- Holds two flat plates of a small drone exactly 25 mm apart.
- An M3 screw comes in from each end through a 3.2 mm hole in the plate. It reaches 5.5 to 6.5 mm into this part and is tightened to 0.4 N m at most.
- Soft covers with 4.7 mm bores slide down over it after it is fixed.
- Eight of them share 33 N from the battery and a camera at full throttle; crashes add sharp knocks.
- Used outdoors, on an aircraft where every gram counts.
- 160,000 a year.

At 0.4 N m an M3 screw pulls with about 0.4 / (0.2 x 0.003) = 670 N, far more than the 33 N that eight posts share. So the thread wall decides the size, not the deck load.

A 4.5 mm diameter slides into the 4.7 mm covers and leaves 0.75 mm of wall outside the M3 thread. That ring has 8.8 mm², but at its chamfered end only 5.2 mm² bears on the plate round the 3.2 mm hole, so the screw stresses it to 130 MPa at most, which 7075-T6 bears with ease at a third of the weight of steel.

It is turned from bar, 25 mm long. A 2.5 mm hole runs right through, which serves as the tapping hole for both ends and saves mass. Each thread is 8 mm deep, so the longest screw, at 6.5 mm, never bottoms. The outer edges have 0.2 mm chamfers, small enough to leave a sound ring to stand on. Black anodising protects it outdoors.

The part in CadQuery (millimetres):

```python
"""Standoff."""

import cadquery as cq

BAY = 25
POST_D, POST_THREAD, POST_CORE, POST_EDGE = 4.5, 8, 2.5, 0.2

post = (
    cq.Workplane("XY")
    .circle(POST_D / 2)
    .extrude(BAY)
    .edges("%CIRCLE")
    .chamfer(POST_EDGE)
    .faces(">Z")
    .workplane()
    .hole(POST_CORE)
    .faces(">Z")
    .workplane()
    .hole(3, POST_THREAD)  # M3
    .faces("<Z")
    .workplane()
    .hole(3, POST_THREAD)  # M3
)

result = post
```
